- Shelf behind the connector plate of a robot's foot. Electronics and harness are fitted to it on the bench, then slide in with the plate.
- Datum: plate's inner face (x inward), its centre line (y), foot's underside (z); mm.
- Plate: two M5 threads at y ±42, z 46.
- Entry window: y ±75, z 21 to 129.
- Circuit board 92 × 86 centred at (61, −25), four M3 spacers on 82 × 76.
- Battery clip: M4 bolt at (61, 31).
- Earth bar: two M4 screws at (117, −42) and (183, −42).
- Harness clip: M6 screw at (144, 18). The 21.5 mm bundle, centred on y 36, leaves along x and then hangs free.
- Harness tug: 20 N.
- Dry indoor air. 1,000 a year.

The shelf hangs from the plate alone, so it is a cantilever that must pass a window. It is one laser-cut DC01 sheet, 3 mm thick, with one flange turned up 25 mm against the plate, then zinc plated.

A 20 N tug at the harness clip, 144 mm out on a 140 mm wide sheet, gives 14 MPa and 0.3 mm of sag. In 2 mm sheet the sag would be 1 mm. The 3 mm also gives the M6 clip screw three turns of thread and the M4 earth-bar screws four, so these need no nuts underneath.

The shelf lies at z 29 and is 140 mm wide, which leaves 5 mm to each side of the window. Its front edge steps back to x 154 where the bundle leaves its clip, so that the harness can hang without rubbing on steel. Beside it, a tongue runs on to x 191 under the earth bar.

CAD program (CadQuery, mm):

```python
"""Board bracket. Here x starts at the robot's upright turning axis, so the plate's inner face lies at x -266; y and z are as in the brief."""

import math
import cadquery as cq

CLEAR = {3: 3.4, 4: 4.5, 5: 5.5, 6: 6.6, 8: 9, 10: 11, 16: 18}  # clearance holes, to ISO 273 up to M10
TRUNK_CLIP = 20
CELL_D = 26
CLIP_EAR = 8.2
BOX_X = -265
GASKET_T = 1
SHELF_Z = 29
SHELF_T = 3
SHELF_TAPS = [(y, SHELF_Z + 17) for y in (-42, 42)]  # y and z
BOARD_AT, BOARD_L, BOARD_W = (-205, -25), 92, 86
SPACER_TAPS = [
    (BOARD_AT[0] + i * (BOARD_L - 10) / 2, BOARD_AT[1] + j * (BOARD_W - 10) / 2)
    for i, j in ((1, 1), (-1, 1), (-1, -1), (1, -1))
]
CELL_CLIP = (-205, 52)
CELL_BOLT = (CELL_CLIP[0], CELL_CLIP[1] - CELL_D / 2 - CLIP_EAR)
BASE_CLIP = (-122, 36)  # on the shelf, so that the harness is clamped on the bench
BASE_CLIP_TAP = (BASE_CLIP[0], BASE_CLIP[1] - TRUNK_CLIP / 2 - CLIP_EAR)
EARTH_BAR_AT = (-116, -42)
EARTH_BAR_L = 76
EARTH_BAR_TAPS = [(EARTH_BAR_AT[0] + i * (EARTH_BAR_L - 10) / 2, EARTH_BAR_AT[1]) for i in (1, -1)]

BEND_R = SHELF_T  # inner radius
FLANGE_H = 25
FLANGE_X = BOX_X - GASKET_T  # outer face of the flange
BEND_X = FLANGE_X + BEND_R + SHELF_T  # the bend's axis
BEND_Z = SHELF_Z + BEND_R + SHELF_T
C45 = math.sqrt(0.5)

# the flat shelf, up to the bend
shelf = (
    cq.Workplane("XY", origin=(0, 0, SHELF_Z))
    .polyline([(BEND_X, -70), (-150, -70), (-75, -52), (-75, -30), (-112, 0), (-112, 70), (BEND_X, 70)])
    .close()
    .extrude(SHELF_T)
    .edges("|Z and (not <X) and (not >X)")
    .fillet(8)
    .edges("|Z and >X")
    .fillet(6)
)

# the bend and the flange, turned up square
outer, inner = BEND_R + SHELF_T, BEND_R
flange = (
    cq.Workplane("XZ")
    .moveTo(BEND_X, SHELF_Z)
    .threePointArc((BEND_X - outer * C45, BEND_Z - outer * C45), (FLANGE_X, BEND_Z))
    .lineTo(FLANGE_X, SHELF_Z + FLANGE_H)
    .lineTo(FLANGE_X + SHELF_T, SHELF_Z + FLANGE_H)
    .lineTo(FLANGE_X + SHELF_T, BEND_Z)
    .threePointArc((BEND_X - inner * C45, BEND_Z - inner * C45), (BEND_X, SHELF_Z + SHELF_T))
    .close()
    .extrude(70, both=True)
    .edges("|X and >Z")
    .fillet(4)
)
flange = (
    flange.copyWorkplane(cq.Workplane("YZ", origin=(FLANGE_X + SHELF_T, 0, 0)))
    .pushPoints(SHELF_TAPS)
    .hole(CLEAR[5])
)

bracket = shelf.union(flange)
result = (
    bracket.copyWorkplane(cq.Workplane("XY", origin=(0, 0, SHELF_Z + SHELF_T)))
    .pushPoints(SPACER_TAPS)
    .hole(4.2)
    .pushPoints([CELL_BOLT])
    .hole(CLEAR[4])
    .pushPoints([BASE_CLIP_TAP])
    .hole(6)
    .pushPoints(EARTH_BAR_TAPS)
    .hole(4)
)
```
